Each landing leg of a small aircraft is a springy tube, 60 mm outside, that leaves the frame at 40 degrees from the vertical. We need the holder that grips its upper end, 36 a year.

Measure along the leg's axis from the underside of a level frame plate, to which the holder is fixed. This plate is 10 mm 6061 and bolts to the frame. Upright 5 mm plates brace it on its inboard and outboard sides, down to 100 mm under the frame plate. The foot is 1,005 mm along the axis and takes 4.58 kN straight up in the hardest landing. An EPDM rubber hose of 70 mm bore fits over the holder's lower end and seals to the hull's skin, which crosses the axis at about 330 mm. The leg must flex freely below the holder, must not turn or drop out, and must be replaceable. Expect condensation and some lake water.

The leg's side load is 4.58 × sin 40 = 2.9 kN. With the mouth at 200 mm it acts on an 805 mm lever, which makes 2.37 kN m to be held inside the holder. A seat 145 mm deep turns that into a couple of about 16 kN; half the depth would double it.

The hose sets the outside at 70 mm. I use 6061 tube with a 6 mm wall because it can be welded to the frame plate and braces, and saw its top at a 40 degree mitre to lie flat on the plate. The seat is bored to 60.2 mm, leaving a 4.9 mm wall. It is finished after welding, which would otherwise pull it out of round.

Welding also softens 6061 to a yield of about 110 MPa, and left as welded the holder would have no margin. The leg presses on the mouth with 16.3 + 2.9 = 19.2 kN. Where the inboard brace ends, 101 mm along the axis, that makes 19.2 × 0.099 = 1.9 kN m. On the bored tube's section modulus of 15,250 mm³ this is 125 MPa, if the outboard brace gives no help. So I have the holder welded to its plate and braces with 4643 filler, which hardens along with the 6061, then solution treated and aged to T6 before the seat is finished. That brings the yield to about 240 MPa, 1.9 times the stress.

Above the seat the 58 mm bore leaves a shoulder that takes the leg's end thrust. An 8.2 mm cross hole, 50 mm from the mouth, takes a bolt that stops the leg turning or falling out. A 1 mm chamfer leads the leg in. Seat and bolt get waterproof silicone grease at each fitting, or corrosion could seize the leg in the holder. Mineral grease would swell the EPDM hose.

The model below has only the finished sleeve, without the frame plate, braces and hose. Its heading notes the 4643 filler, the T6 treatment before the seat is finished, and the silicone grease.

The model, in CadQuery:

```python
"""Sleeve, of 6061 tube.

Weld to the frame plate and braces with 4643 filler, then solution treat and age to T6; only then finish the seat.
At each fitting of a leg, coat seat and cross bolt with waterproof silicone grease, not mineral grease.
"""

import cadquery as cq

SPLAY = 40
LEG_D = 60
SLEEVE_D = 70
SLEEVE_WALL = 6
SLEEVE_L = 200
SLEEVE_DEPTH = 145
LEG_PLAY = 0.2
LEG_PIN, LEG_PIN_D = 50, 8.2       # hole for the cross bolt, from the sleeve's mouth
LEG_TOP = SLEEVE_L - SLEEVE_DEPTH


def leg_level(along):
    """The level plane that crosses the leg's axis there, facing down."""
    return cq.Workplane("XY", origin=(0, 0, along)).transformed(rotate=(0, SPLAY, 0))


def sleeve_seat():
    """The bore that takes the leg, from its mouth to its shoulder."""
    seat = (LEG_D + LEG_PLAY) / 2
    return [(seat + 1, SLEEVE_L), (seat, SLEEVE_L - 1), (seat, LEG_TOP), (SLEEVE_D / 2 - SLEEVE_WALL, LEG_TOP)]


bore, r = SLEEVE_D / 2 - SLEEVE_WALL, SLEEVE_D / 2
tube = (
    cq.Workplane("XZ")
    .polyline([(bore, -50), (r, -50), (r, SLEEVE_L), *sleeve_seat()])
    .close()
    .revolve(360, (0, 0), (0, 1))
)
offcut = leg_level(0).rect(3 * SLEEVE_D, 3 * SLEEVE_D).extrude(-2 * SLEEVE_D)
pin_hole = (
    cq.Workplane("XZ", origin=(0, 0, SLEEVE_L - LEG_PIN))
    .circle(LEG_PIN_D / 2)
    .extrude(SLEEVE_D, both=True)
)

result = tube.cut(offcut).cut(pin_hole)
```
